The lower cylinder of a gripper needs a lid that comes out for service. Heights are from the gripper's mounting face, where the robot's flat adapter closes the opening.

The housing's bore is 55 mm up to 5.5, then 52 mm above. A DIN 472 circlip, 55 × 2, sits at 2 to 4 and carries the lid from below; its squeezed lugs need room on the way in. The piston's 39 mm foot comes down to 8 and must land on a rubber pad, 26 outside, 16 inside and 2 thick, which the lid holds. With the air off, a spring presses the foot onto it with 80 N. The piston's rim stays above 15, and air comes in from the side at 12.5.

Pressure reaches 8 bar, about 1,700 N on the lid, and comes and goes in every one of five million cycles. The lid must seal in the 52 mm bore. Yearly need: 300.

A round lid with steps on both sides is a plain turning job. I use 6061-T6, anodised.

A flange of 54.8 mm diameter, from 4 to 5.5, lies between the bore's step and the circlip, so it fixes the height both ways. Above it, a 51.9 mm spigot up to 11 carries the O-ring in a groove 1.55 mm deep, which leaves 1.6 mm from its root to the bore's wall.

The piston's foot needs a 40 mm recess with its floor at 7. The pad sits 1 mm deeper, in a seat of 25.8 mm that grips it. That would leave only 2 mm at the centre, or up to 1.24 × 0.8 × 26² / 2² = 168 MPa in every cycle. A 40 mm boss underneath brings the centre to 5.5 mm. Inside the flange, the thinnest place is then the 3 mm neck at the boss's edge, with about 1.24 × 0.8 × (26² − 20²) / 3² = 30 MPa. The boss ends 0.5 mm short of the adapter, and the squeezed circlip passes round it. For service, the air must be shut off and let out before the circlip is removed, and the lid held in by hand meanwhile, since the piston's spring pushes it out if the star at the gripper's other end is already unscrewed from the piston's rod. With the star on, the spring moves the lid only 0.5 mm.

The model, in CadQuery:

```python
"""Base cover; z = 0 is the flange's underside, 4 mm above the gripper's mounting face."""

import cadquery as cq

EDGE = 0.3
CHAMFER = 0.5
COVER_BORE = 52
CLIP_BORE = 55
CLIP_BORE_Z = 5.5
SEAL_GROOVE_W = 2.6
STATIC_DEPTH = 1.6
PAD_D = 26
PAD_SUNK = 1
RUBBER_FIT = 0.2  # the seat is so much smaller than the pad, to grip it
PAD_SEAT = PAD_D - RUBBER_FIT
COVER_Z, COVER_T, COVER_SEAL_Z, COVER_PLAY = 4, 7, 4.5, 0.1
COVER_BOSS_D, COVER_BOSS_H = 40, 3.5  # the squeezed circlip passes the boss
COVER_RECESS_D, COVER_FLOOR = 40, 3


def section(points):
    """Half section for a revolve about Z, from (radius, z) corners."""
    return cq.Workplane("XZ").polyline(points).close()


def ring(outer, inner, width, z):
    """Section of a groove or plain ring whose middle is at z."""
    return section([(inner / 2, z - width / 2), (outer / 2, z - width / 2), (outer / 2, z + width / 2), (inner / 2, z + width / 2)])


COVER_R, FLANGE_R, FLANGE_T = (COVER_BORE - COVER_PLAY) / 2, CLIP_BORE / 2 - COVER_PLAY, CLIP_BORE_Z - COVER_Z
COVER_OUTSIDE = [(COVER_BOSS_D / 2 - CHAMFER, -COVER_BOSS_H), (COVER_BOSS_D / 2, CHAMFER - COVER_BOSS_H), (COVER_BOSS_D / 2, 0), (FLANGE_R, 0), (FLANGE_R, FLANGE_T),
                 (COVER_R, FLANGE_T), (COVER_R, COVER_T - EDGE), (COVER_R - EDGE, COVER_T)]
COVER_INSIDE = [(COVER_RECESS_D / 2 + CHAMFER, COVER_T), (COVER_RECESS_D / 2, COVER_T - CHAMFER), (COVER_RECESS_D / 2, COVER_FLOOR), (PAD_SEAT / 2 + EDGE, COVER_FLOOR),
                (PAD_SEAT / 2, COVER_FLOOR - EDGE), (PAD_SEAT / 2, COVER_FLOOR - PAD_SUNK), (0, COVER_FLOOR - PAD_SUNK)]
COVER_GROOVE = (COVER_BORE - 2 * STATIC_DEPTH, SEAL_GROOVE_W, COVER_SEAL_Z)

cover = section([(0, -COVER_BOSS_H), *COVER_OUTSIDE, *COVER_INSIDE]).revolve(360, (0, 0, 0), (0, 1, 0))
cover = cover.cut(ring(COVER_BORE, *COVER_GROOVE).revolve(360, (0, 0, 0), (0, 1, 0)))

result = cover
```
